The front of an equipment cabinet has two doors that meet at the middle. This upright divides the opening and props the rail under the table's front edge.

- It stands between two horizontal rails whose facing sides are 580 mm apart.
- Both rails are 40 mm wide and have a lengthwise slot in that side: 8.2 mm open, with lips 4.3 mm thick.
- The doors' free edges are 44 mm apart and must pass the post on either side.
- An operator may lean on the table above with 500 N.
- Each rail can be slid lengthwise across the post's end; after that it must be possible to tighten the joint from the side.
- Sixty a year, for indoor use.

Profile 40 x 40 mm leaves 2 mm to each door edge and lies flush with the rails. Under 500 N its section of about 700 mm² sees 0.7 MPa, so a light slotted section in 6063-T6 is ample.

The joint shapes the ends. Nothing can be screwed in along the axis once the rails are in place, so each end takes an anchor connector. Its pin lies in the profile's 6.8 mm core, and its head sits behind the rail's slot lips. An 11 mm cross hole, 20 mm from each end, takes the barrel whose cone screw draws the pin in from the side.

The post is sawn to 580 mm, so its ends bear squarely on the rails and the load bypasses the connectors. Two holes drilled in a jig finish the machining; the piece is then anodised.

The model, in FreeCAD:

```python
"""Centre post."""

import FreeCAD as App
import Part
from FreeCAD import Vector

DOWN_AXIS = Vector(0, 0, 1)
FRONT = Vector(0, -1, 0)
PROFILE = 40
FRAME_H = 660
SLOT_W, SLOT_LIP, SLOT_DEEP, PROFILE_CORE = 8.2, 4.3, 12.2, 6.8  # 40 series profile, slot 8
OPENING_H = FRAME_H - 2 * PROFILE
ANCHOR_D = 11
ANCHOR_IN = 20


def rounded_bar(size, radius, x=0, y=0):
    """A square bar along z, centred on x and y, with rounded long edges."""
    bar = Part.makeBox(size, size, OPENING_H, Vector(x - size / 2, y - size / 2, 0))
    return bar.makeFillet(radius, [e for e in bar.Edges if abs(e.Length - OPENING_H) < 1e-6])


def anchor_holes(length):
    holes = []
    for z in (ANCHOR_IN, length - ANCHOR_IN):
        mouth = Vector(0, PROFILE / 2, z)
        hole = Part.makeCylinder(ANCHOR_D / 2, PROFILE, mouth, FRONT)
        hole.rotate(mouth, FRONT, 90)  # keeps the seam in the open slot, clear of the lips
        holes.append(hole)
    return holes


def profile_bar():
    face, lip, floor = PROFILE / 2, PROFILE / 2 - SLOT_LIP, PROFILE / 2 - SLOT_DEEP
    half = [(face + 1, SLOT_W / 2), (lip, SLOT_W / 2), (lip, 10), (floor + 4, 10), (floor, 6)]
    points = [Vector(x, y, 0) for x, y in half + [(x, -y) for x, y in half[::-1]]]
    slot = Part.Face(Part.makePolygon(points + points[:1])).extrude(Vector(0, 0, OPENING_H))

    cuts = [slot.rotated(Vector(0, 0, 0), DOWN_AXIS, angle) for angle in (0, 90, 180, 270)]
    cuts += [rounded_bar(6, 1, x, y) for x in (-15, 15) for y in (-15, 15)]
    cuts.append(Part.makeCylinder(PROFILE_CORE / 2, OPENING_H))
    return rounded_bar(PROFILE, 3).cut(cuts)


def make_centre_post():
    return profile_bar().cut(anchor_holes(OPENING_H))


result = make_centre_post()
Part.show(result)
```
